Between a robot's roll reducer and its forearm goes an adapter, since their screw circles differ. Take the forearm's mounting face as datum. The forearm has a 60 H7 bore 6.2 mm deep, eight 6.6 mm holes on a 148 mm circle through a 10 mm flange, and a hole for a 6 mm dowel 74 mm from the axis. The reducer's output face lies 12 mm behind the datum. It is 112 mm across, with eight M6 threads on a 92 mm circle and a 6 mm dowel hole 46 mm out, opposite the other dowel. Both circles have a hole 22.5° from the dowels' line. A 36 mm cable tube is held on the axis, and grease inside the output must stay there. The parts turn in a 170 mm recess whose floor is 17 mm behind the datum. Peak loads are 120 N m of torque and about 80 N m of bending; 300 a year.

The two screw circles need a disc that is bolted to the reducer first and then takes the forearm. I turn it from 6061-T6, 166 mm across and 15 mm thick, which leaves 2 mm to the recess all round and behind.

A 3 mm recess, 112 mm wide, centres it on the output. A 59.96 mm spigot, 4 mm high, centres the forearm. The reducer's screw heads lie in pockets 6.5 mm deep, so the forearm seats flat over them, and 5.5 mm remains under each head. Torque puts 120 / (8 x 0.046) = 326 N on each of these screws, and bending adds about 435 N of pull.

The forearm's eight M6 threads go right through. An O-ring groove for 60 x 2 mm lies inside the reducer's screws and dowel, so neither can leak. The 36 mm bore takes the tube as a press fit, with retaining compound so that no grease creeps out along it. Both dowel holes are held within 0.025 mm to the pilot, because they sit beside close fits. The reducer's pin is a diamond pin, pressed into this plate, and bears only across the radius, so it doesn't fight the 112 mm recess.

The part in CadQuery (millimetres):

```python
"""J4 output plate."""

import cadquery as cq

PLAY = 0.04
BREAK = 0.5  # chamfer of the square outside corners
CORD, GROOVE_DEEP, GROOVE_WIDE = 2, 1.6, 2.8  # O-rings: squeezed 20%, in a groove that they fill to 70%
PIN_ROOM = 0.2  # a diamond pin is shut in between the floors of its two holes, with this much room

# output of the SW4 unit
SW4_OUT, SW4_OUT_CIRCLE, SW4_OUT_BOLTS = 112, 92, 8
OUT_SCREW_CLEAR = 6.6
FACE_RING = 60

# ISO 2338 m6 in H7, half its length in each piece; that of SW4 is a diamond pin
PIN_D, PIN_LENGTH = 6, 12
OUT_PIN, RING_PIN = (46, 0), (-74, 0)

RING_PLATE_D, RING_PLATE_T = 166, 15
RING_SCREW_CIRCLE, RING_SCREW_COUNT, RING_SCREW_D = 148, 8, 6
TUBE4_D = 36

SPIGOT_R = (60 - PLAY) / 2
PLATE_R = RING_PLATE_D / 2
SEAT_R = SW4_OUT / 2
BORE_R = TUBE4_D / 2
SEAT_Z = RING_PLATE_T - 3

RING_PLATE_PROFILE = [
    (BORE_R + BREAK, -4),
    (SPIGOT_R - BREAK, -4),
    (SPIGOT_R, -4 + BREAK),
    (SPIGOT_R, 0),
    (PLATE_R - BREAK, 0),
    (PLATE_R, BREAK),
    (PLATE_R, RING_PLATE_T - BREAK),
    (PLATE_R - BREAK, RING_PLATE_T),
    (SEAT_R + BREAK, RING_PLATE_T),
    (SEAT_R, RING_PLATE_T - BREAK),
    (SEAT_R, SEAT_Z),
    (BORE_R + BREAK, SEAT_Z),
    (BORE_R, SEAT_Z - BREAK),
    (BORE_R, -4 + BREAK),
]

plate = cq.Workplane("XZ").polyline(RING_PLATE_PROFILE).close().revolve(360, (0, 0, 0), (0, 1, 0))

# from below: screw pockets, dowel hole
plate = (
    plate.copyWorkplane(cq.Workplane("XY"))
    .polarArray(SW4_OUT_CIRCLE / 2, 180 / SW4_OUT_BOLTS, 360, SW4_OUT_BOLTS)
    .circle(11 / 2)
    .cutBlind(6.5)
    .pushPoints([RING_PIN])
    .circle(PIN_D / 2)
    .cutBlind(PIN_LENGTH / 2)
    .pushPoints([RING_PIN])
    .circle(PIN_D / 2 - 0.1)
    .cutBlind(PIN_LENGTH / 2 + 0.5)
)

# from the seat of the output: groove for the O-ring, dowel hole, output screws
plate = (
    plate.copyWorkplane(cq.Workplane("XY", origin=(0, 0, SEAT_Z)))
    .circle((FACE_RING + CORD + GROOVE_WIDE) / 2)
    .circle((FACE_RING + CORD - GROOVE_WIDE) / 2)
    .cutBlind(-GROOVE_DEEP)
    .pushPoints([OUT_PIN])
    .circle(PIN_D / 2)
    .cutBlind(-(PIN_LENGTH / 2 + PIN_ROOM))
    .pushPoints([OUT_PIN])
    .circle(PIN_D / 2 - 0.1)
    .cutBlind(-(PIN_LENGTH / 2 + PIN_ROOM + 0.5))
    .polarArray(SW4_OUT_CIRCLE / 2, 180 / SW4_OUT_BOLTS, 360, SW4_OUT_BOLTS)
    .hole(OUT_SCREW_CLEAR)
)

# forearm screws
result = (
    plate.copyWorkplane(cq.Workplane("XY", origin=(0, 0, RING_PLATE_T)))
    .polarArray(RING_SCREW_CIRCLE / 2, 22.5, 360, RING_SCREW_COUNT)
    .hole(RING_SCREW_D)
)
```
